- The floor of a small battery light that spins on an upright spindle; light should pass through it.
- Datum: the spindle's axis, z 0 where a clear lens meets this part.
- Spindle: 5.8 mm across with two flats 4.6 mm apart, which start at a shoulder at z −3.2. A fixed boss below reaches z −3.7.
- Lens: 28 mm outside, 0.9 mm wall, with two inner ribs 1.8 mm wide at opposite sides on the y axis. A central screw pulls it down.
- Circuit board: a cross of 21 x 5.6 and 10 x 22 mm, 0.8 mm thick, underside at z 1, with 1.5 mm holes at (3, 4.8) and (−3, −5.8).
- Two LR41 cells, 7.9 x 3.6 mm, stand on it at x ±7.5. They must stay put with the lens off. The +x cell has its minus pole up, the other its plus.
- Up to about 750 rpm; 200,000 a year.

The disc must locate spindle, board, cells and lens, and be clear. PS moulds clear and cheap but cracks under lasting stress, so everything here slips on or is staked.

A 7.8 mm hub reaches down to the spindle's shoulder. Its bore has flats 4.74 mm apart, a slip fit that carries the turning. The hub's top at z 1 also supports the board.

Two pegs pass through the board's unevenly set holes, so the board fits only one way, and are heat-staked into 2.4 mm heads.

The cells stand in wells of 8.25 mm, 4.2 mm high. Each well is only two arcs, one on each side of the board's narrow bar. A thin rib backs the board under each cell. A moulded plus and minus beside the wells show the pole that looks up.

A low spigot centres the lens, and two 2 mm gaps in it take the lens's ribs.

The model, in build123d:

```python
"""Light disc."""

import math
from build123d import *

PLAY = 0.2  # of running fits in mouldings
LEAD_IN = 0.3
LIGHT_D = 28
LIGHT_Z = 34.4
LIGHT_WALL = 0.9
HUB_Z = 31.2
LIGHT_HUB_D = 7.8
KEY_D = 5.8
KEY_FLATS = 4.6
LENS_KEY_W = 1.8  # two ribs clock the lens in the disc, so that the contact leaf under the lens lies on both cells
BOARD_Z = 35.4
BOARD_T = 0.8
STAKES, STAKE_D, STAKE_HEAD = ((3, 4.8), (-3, -5.8)), 1.4, (2.4, 0.5)  # set unevenly, so that the board fits one way only
CELL_X = 7.5
WELL_D, WELL_X, WELL_H = 8.25, (5.4, 10.3), 4.2
POLE_AT, POLE_MARK = (7.7, 7), (2.4, 0.6, 0.3)  # beside each well, the sign of the pole that looks up: length, width, height


def post(x, y, z0, z1, d, draft=0.6):
    """An upright round from z0, where it is d across, widening with draft toward z1."""
    end = d / 2 + abs(z1 - z0) * math.tan(math.radians(draft))
    plane = Plane((x, y, z0), x_dir=(1, 0, 0), z_dir=(0, 0, z1 - z0))
    return Solid.make_cone(d / 2, end, abs(z1 - z0), plane) if draft else Solid.make_cylinder(d / 2, abs(z1 - z0), plane)


def block(x0, x1, y0, y1, z0, z1):
    return Solid.make_box(abs(x1 - x0), abs(y1 - y0), abs(z1 - z0), Plane((min(x0, x1), min(y0, y1), min(z0, z1))))


def turned(*outline):
    """A solid of revolution about z from (radius, z) corners."""
    return Solid.revolve(Face(Wire.make_polygon([(r, 0, z) for r, z in outline])), 360, Axis.Z)


def funnel(d, z, way, depth=LEAD_IN):
    """The lead-in at the mouth z of a hole d across; way is the sign of z in which the hole runs."""
    return turned((0, z), (d / 2 + depth, z), (d / 2, z + way * depth), (0, z + way * depth))


def rib(foot, z0, top, z1):
    """A drafted wall from the rectangle foot at z0 to the rectangle top at z1; both are x0, x1, y0, y1."""
    return Solid.make_loft([Wire.make_polygon([(x0, y0, level), (x1, y0, level), (x1, y1, level), (x0, y1, level)])
                            for (x0, x1, y0, y1), level in ((foot, z0), (top, z1))], ruled=True)


staked = True

r, hub_foot, board, spigot = LIGHT_D / 2, HUB_Z - LIGHT_Z, BOARD_Z - LIGHT_Z, LIGHT_D / 2 - LIGHT_WALL - 0.07
(x0, x1), (length, stroke_w, high), (head_d, head_h) = WELL_X, POLE_MARK, STAKE_HEAD
with BuildPart() as well:
    add(post(CELL_X, 0, WELL_H, 0, WELL_D + 2 * LIGHT_WALL + 0.1))
    add([post(CELL_X, 0, 0, WELL_H, WELL_D), Pos(CELL_X, 0) * funnel(WELL_D, WELL_H, -1)], mode=Mode.SUBTRACT)
    add(rib((x0, x1, -r, r), 0, (x0 + 0.05, x1 - 0.05, -r, r), WELL_H), mode=Mode.INTERSECT)
    add(block(CELL_X - 0.45, CELL_X + 0.45, -2, 2, 0, board))  # backs the board under the cell
with BuildPart() as p:
    with BuildSketch(Plane.XZ):
        hub = LIGHT_HUB_D / 2
        Polygon((0, hub_foot), (hub - 0.05, hub_foot), (hub, -LIGHT_WALL), (r - 0.3, -LIGHT_WALL), (r, -0.7), (r, 0), (spigot, 0), (spigot, 0.8),
                (spigot - 0.3, 1.1), (spigot - 0.9, 1.1), (spigot - 0.9, 0), (hub, 0), (hub - 0.05, board), (0, board), align=None)
    revolve(axis=Axis.Z)
    with BuildSketch(Plane.XY.offset(hub_foot)):
        Circle((KEY_D + PLAY) / 2)
        Rectangle(2 * KEY_D, KEY_FLATS + 0.14, mode=Mode.INTERSECT)
    extrude(amount=board - hub_foot, taper=-0.55, mode=Mode.SUBTRACT)
    add([block(-(LENS_KEY_W + PLAY) / 2, (LENS_KEY_W + PLAY) / 2, side * (r - 3), side * r, 0, 2) for side in (-1, 1)], mode=Mode.SUBTRACT)
    add([well.part, well.part.mirror(Plane.YZ)])
    with BuildSketch():
        with Locations((POLE_AT[0], POLE_AT[1]), (-POLE_AT[0], POLE_AT[1])):
            Rectangle(length, stroke_w)
        with Locations((-POLE_AT[0], POLE_AT[1])):
            Rectangle(stroke_w, length)
    extrude(amount=high)
    top, peg = board + BOARD_T, STAKE_D / 2
    head = ((head_d / 2, top), (head_d / 2, top + 0.25), (head_d / 2 - 0.4, top + head_h), (0, top + head_h))
    tail = ((peg, top + 1.1), (peg - 0.25, top + 1.35), (0, top + 1.35))
    with Locations(*STAKES):
        add(turned((0, 0), (peg + 0.5, 0), (peg + 0.5, board), (peg, board), (peg, top), *(head if staked else tail)))

result = p.part
```
